- Holds the stator and front bearing of a hollow robot joint drive and closes off the greased reducer. Datum: the face against the reducer.
- Ahead: the reducer's case, with a 76 mm bore that is free for 3.2 mm. Six M5 screws on a 91 mm circle come through it and reach 8.2 mm past the datum.
- On the axis: a lip seal 35 mm across and 4 mm wide, from 3 mm ahead; then a 25 × 37 × 7 mm ball bearing, from 1.5 to 8.5 mm behind.
- Stator: 85 mm across, 27 mm long, starting 9.5 mm behind. The rotor runs in it with a 0.5 mm gap.
- Rear: an end shield at 39 mm, with an 85 mm pilot and three M3 screws on a 92.5 mm circle.
- Room: 101 mm across.
- Motor torque 4.5 N m peak; the winding's heat must get out.
- 40 a year.

The 0.5 mm rotor gap decides the process. Bearing seat and stator bore both open to the rear, so a lathe cuts them in one clamping and they run true to each other. 6061 carries the winding's heat outward and turns well.

A 3 mm pilot enters the reducer's case. The seal's bore runs through it; behind lie a 1.5 mm lip for the bearing and the 37 mm seat. The floor is lightened by a groove from 42 to 71 mm diameter, cut 8.5 mm deep from the motor's side only. The 3 mm that remain keep the grease room closed.

Round the stator the wall is 2.5 mm. The screws lie outside it, so I turn the blank to 100 mm and mill the rest away. What stays is six short lugs for the M5 threads and three ribs for the end shield's M3.

The part in CadQuery (millimetres):

```python
"""Motor housing 85. z runs rearward from the drive's output face; the datum, the face against the reducer, lies at z = 33."""

import math
import cadquery as cq

METRIC = {3: (0.5, 2.5), 5: (0.8, 4.2)}      # pitch, core
LEAD = 0.5                    # lead-in chamfer
PLAY = 0.04                   # off the diameter of a pilot or a glued seat
LINK_GAP = 1                  # between a link on the output face and the wall that carries the drive
BEARING_LIP = 1.5

stator, stator_len, outer = 85, 27, 100
wall, gear, pilot = 8, 24, 76
case_pcd, case_m = 91, 5
bearing_outer, bearing_width = 37, 7         # 6805
screw, seal_d, seal_w = 3, 33, 4

# Where the parts of a drive begin, measured from its output face.
z_motor = LINK_GAP + wall + gear
z_nose = z_motor + 1 - seal_w
z_floor = z_motor + BEARING_LIP + bearing_width
z_stator = z_floor + 1
z_rim = z_stator + stator_len + 2.5


def ring(pcd, count, start=0):
    """Points evenly spaced on a circle."""
    turns = [math.radians(start + k * 360 / count) for k in range(count)]
    return [(pcd / 2 * math.cos(t), pcd / 2 * math.sin(t)) for t in turns]


def tapped(body, points, m, face, inward, bite=None):
    """Blind threads for screws that enter by bite, two diameters if not given."""
    pitch, core = METRIC[m]
    depth = math.ceil(2 * ((bite or 2 * m) + 1.5 * pitch)) / 2
    for d, length in ((m, depth), (core, depth + 2 * pitch)):
        body = body.cut(
            cq.Workplane("XY", origin=(0, 0, face))
            .pushPoints(points)
            .circle(d / 2)
            .extrude(inward * length)
        )
    return body


def ribbed(count, start, width, a, b):
    """The thin wall round a stator, with a rib for each screw and the hollow corners rounded."""
    r = (stator + 5) / 2
    ribs = (
        cq.Workplane("XY", origin=(0, 0, a))
        .polarArray(outer / 2, 0, 360, count)
        .rect(24, width)
        .extrude(b - a)
    )
    return (
        cq.Workplane("XY", origin=(0, 0, a))
        .circle(r)
        .extrude(b - a)
        .union(ribs)
        .edges("|Z")
        .filter(lambda e: math.hypot(e.Center().x, e.Center().y) < r + 1)
        .fillet(5.5)
        .rotate((0, 0, 0), (0, 0, 1), start)
    )


seal_r, pilot_r, outer_r = seal_d / 2, (pilot - PLAY) / 2, outer / 2
stator_r, bearing_r = stator / 2, bearing_outer / 2

housing = (
    cq.Workplane("XZ")
    .polyline([
        (seal_r, z_nose),
        (pilot_r - LEAD, z_nose), (pilot_r, z_nose + LEAD),
        (pilot_r, z_motor),
        (outer_r - 0.3, z_motor), (outer_r, z_motor + 0.3),
        (outer_r, z_rim - 0.3), (outer_r - 0.3, z_rim),
        (stator_r + LEAD, z_rim), (stator_r, z_rim - LEAD),
        (stator_r, z_stator),
        (stator_r - 1.5, z_stator),
        (stator_r - 1.5, z_floor),
        (bearing_r + LEAD, z_floor), (bearing_r, z_floor - LEAD),
        (bearing_r, z_motor + BEARING_LIP),
        (seal_r, z_motor + BEARING_LIP),
    ])
    .close()
    .revolve(360, (0, 0), (0, 1))
)

lugs = ribbed(6, 30, case_m + 4, z_nose, z_stator + 4)
ribs = ribbed(3, 60, screw + 4.5, z_stator + 4, z_rim)
housing = housing.intersect(lugs.union(ribs))

case_screws = ring(case_pcd, 6, 30)
shield_screws = ring((stator + outer) / 2, 3, 60)
housing = tapped(housing, case_screws, case_m, z_motor, 1, bite=z_floor - z_motor - 0.3)
housing = tapped(housing, shield_screws, screw, z_rim, -1)

# lightened from the motor's side only: the wall that is left closes the gear room
housing = housing.cut(
    cq.Workplane("XY", origin=(0, 0, z_motor))
    .circle((pilot - 5) / 2)
    .circle((bearing_outer + 5) / 2)
    .extrude(z_floor - z_motor)
)

result = housing
```
